Design the pipe that lays pesticide on the spinning disc of a drone's atomizer. Take the disc's axis and its flat floor as datum: a push-in fitting for 8 mm pipe grips from 61 mm down to 45 mm above the floor, and a lug with an 8.1 mm hole, in which the pipe is bonded, spans 44 to 32 mm, both upright and 32 mm from the axis. The disc is 52 mm across and turns at up to 16,000 rpm, with a hub 6.4 mm in radius and 7 mm high, and ribs from 19.7 mm outward that stand 2.6 mm above the floor; the pipe must deliver 11 litres a minute inside the ribs without touching anything, and we need 16,000 a year.

The liquid has to arrive near the middle, so that the disc spins it up before it meets the ribs, but the supports hold the pipe 32 mm out. One bend brings it in.

The pipe runs straight for 30 mm through fitting and lug, turns 45° on a 20 mm radius, and ends after 13 mm more. Its mouth lies 17 mm from the axis, and its centre line meets the floor about 9 mm out, just beyond the hub. The mouth's lowest edge is 4.8 mm above the floor and 2.2 mm above the ribs' tops, so the disc turns free.

With a 0.5 mm wall the bore is 7 mm, and 11 l/min flows at 183 cm³/s / 0.385 cm² = 4.8 m/s. At the fitting's groove the bore narrows to 6.4 mm, and the speed rises to 183 / 0.322 = 5.7 m/s.

Stainless 316 stands the chemicals, and a smooth tube suits the fitting's seal. But it is too hard for the teeth of a common push-in fitting to bite, and from a plain end the fitting could slip off and spill pesticide. So a groove 0.3 mm deep and 2 mm wide runs round the pipe, 11 mm below its upper end, and the teeth drop into it; the 10 mm above it stay smooth for the seal. It is rolled, as a cut one would leave only 0.2 mm of wall, and rolled after bending, as the narrowed bore would stop the mandrel. Makers place the teeth differently, so whoever chooses the fitting is asked for one whose teeth close 11 mm from the pipe's end; for another, the groove must move to its maker's figure. The radius is 2.5 diameters, which a mandrel bender can hold round in this thin wall.

The model, in build123d:

```python
"""Feed pipe. Lays the liquid on the disc, 5 mm above it. The z axis is the disc's; z = 0 lies 282 mm above the disc's floor."""

from build123d import *

PIPE_D, PIPE_Y, PIPE_TOP, PIPE_RUN, PIPE_R, PIPE_BEND, PIPE_TAIL = 8, -32, -221, 30, 20, 45, 13
GROOVE_DROP, GROOVE_DEPTH = 11, 0.3  # from the pipe's upper end to the teeth of the push-in fitting
CUT = Mode.SUBTRACT

with BuildPart() as pipe:
    with BuildLine(Plane.YZ):
        run = Line((PIPE_Y, PIPE_TOP), (PIPE_Y, PIPE_TOP - PIPE_RUN))
        bend = CenterArc((PIPE_Y + PIPE_R, PIPE_TOP - PIPE_RUN), PIPE_R, 180, PIPE_BEND)
        Line(bend @ 1, bend @ 1 + (bend % 1) * PIPE_TAIL)
    with BuildSketch(Plane((0, PIPE_Y, PIPE_TOP))):
        Circle(PIPE_D / 2)
        Circle(PIPE_D / 2 - 0.5, mode=CUT)
    sweep()
    # The groove is rolled: a ridge rises in the bore behind it, and the wall keeps its thickness
    for r, half, mode in ((PIPE_D / 2 - 0.5, 0.9, Mode.ADD), (PIPE_D / 2, 0.7, CUT)):
        with BuildSketch(Plane((0, PIPE_Y, PIPE_TOP - GROOVE_DROP), (1, 0, 0), (0, -1, 0))):
            with BuildLine():
                Polyline((r + 0.2, -half - 0.5), (r - GROOVE_DEPTH, -half), (r - GROOVE_DEPTH, half), (r + 0.2, half + 0.5), close=True)
            make_face()
        revolve(axis=Axis((0, PIPE_Y, 0), (0, 0, 1)), mode=mode)

result = pipe.part
```
